Under the tank of a spraying multicopter, a 0.39 kg pump has to hang so that its ports line up with the suction pipe. Taking the tank's flat underside above the pump's centre as datum, M4 threaded inserts with flush 10 mm heads lie at (±38, ±18) mm, though their spacing varies by up to 1.5 mm from tank to tank; the pump's head is 52 mm wide in x and 56 mm in y, has M4 threads at (±11, ±18) in its top, and that top must sit 31.2 mm below the tank. A hard climb loads it with about 8 N, spray residue reaches it, and 200 are needed a year.

Eight newtons need little metal; the task is to hold a height and forgive the tank's scatter. A hat section does that from one strip of 2 mm 5052, laser-cut and bent four times with a 2 mm inside radius. The alloy bends well and stands the damp.

The floor's lower face is 31.2 mm below the tank, where the pump's top meets it. The hat is 52 mm wide outside and 56 mm long, as the pump's head is, so it covers the whole top. The pump is screwed on first, through 4.5 mm holes from inside the hat, while the bracket is still loose.

The flanges reach 46 mm from the centre. Their holes are 5.6 mm: between two inserts that gives 1.6 mm of play each way, just over the 1.5 mm of scatter. The rims still bear on the inserts' 10 mm heads, so a tightened screw does not draw its insert out of the plastic. Under each screw's head goes a 9 mm washer or the 10 mm wide tab of a lead clip: a bare M4 button head, 7.6 mm across, would catch only 0.2 mm of the rim on one side when it sits 0.8 mm off centre.

CAD program (CadQuery, mm):

```python
"""Pump bracket."""

import cadquery as cq

CLEAR = {3: 3.4, 4: 4.5, 5: 5.5}  # clearance holes
BOTH = (1, -1)

SHEET, BEND_R = 2, 2
KEEL_Z = 180
SUMP_H = 10
KEEL_SCREW_Y = 18
KEEL_HOLE_D = 5.6
OUTLET_HEIGHT = 20
GASKET_SQUEEZED = 1.7
OUTLET_CAP_ROOF = 8
OUTLET_Z = KEEL_Z - SUMP_H
ELBOW_Z = OUTLET_Z - OUTLET_HEIGHT - GASKET_SQUEEZED - OUTLET_CAP_ROOF
ELBOW_DROP = 17.5
PIPE_Z = ELBOW_Z - ELBOW_DROP
PUMP_HEAD = (52, 56, 52)
PUMP_DROP = KEEL_Z - PIPE_Z - PUMP_HEAD[2] / 2
PUMP_FLANGE, PUMP_FLANGE_SCREW, PUMP_SCREWS = 46, 38, [(x * 11, y * 18) for x in BOTH for y in BOTH]


def round_bends(body, radius, near):
    """Fillet the edges along Y that pass through the given (x, z) points."""
    edges = [
        body.edges("|Y").edges(cq.selectors.NearestToPointSelector((x, 0, z))).val()
        for x, z in near
    ]
    return body.newObject(edges).fillet(radius)


HALF = PUMP_HEAD[0] / 2
PUMP_BRACKET_EDGE = [(-PUMP_FLANGE, -SHEET), (-HALF, -SHEET), (-HALF, -PUMP_DROP), (HALF, -PUMP_DROP), (HALF, -SHEET), (PUMP_FLANGE, -SHEET)]
PUMP_BRACKET_INNER = [(-PUMP_FLANGE, 0), (-HALF + SHEET, 0), (-HALF + SHEET, -PUMP_DROP + SHEET), (HALF - SHEET, -PUMP_DROP + SHEET), (HALF - SHEET, 0), (PUMP_FLANGE, 0)]
PUMP_FLANGE_SCREWS = [(x * PUMP_FLANGE_SCREW, y * KEEL_SCREW_Y) for x in BOTH for y in BOTH]

# Sheet bent through square corners
bracket = (
    cq.Workplane("XZ")
    .polyline(PUMP_BRACKET_EDGE + PUMP_BRACKET_INNER[::-1])
    .close()
    .extrude(PUMP_HEAD[1] / 2, both=True)
)
outside = [PUMP_BRACKET_INNER[1], PUMP_BRACKET_EDGE[2], PUMP_BRACKET_EDGE[3], PUMP_BRACKET_INNER[4]]
inside = [PUMP_BRACKET_EDGE[1], PUMP_BRACKET_INNER[2], PUMP_BRACKET_INNER[3], PUMP_BRACKET_EDGE[4]]
bracket = round_bends(bracket, BEND_R + SHEET, outside)
bracket = round_bends(bracket, BEND_R, inside)

# Screw holes
bracket = (
    bracket.copyWorkplane(cq.Workplane("XY"))
    .pushPoints(PUMP_FLANGE_SCREWS)
    .hole(KEEL_HOLE_D)
    .copyWorkplane(cq.Workplane("XY"))
    .pushPoints(PUMP_SCREWS)
    .hole(CLEAR[4])
)

result = bracket
```
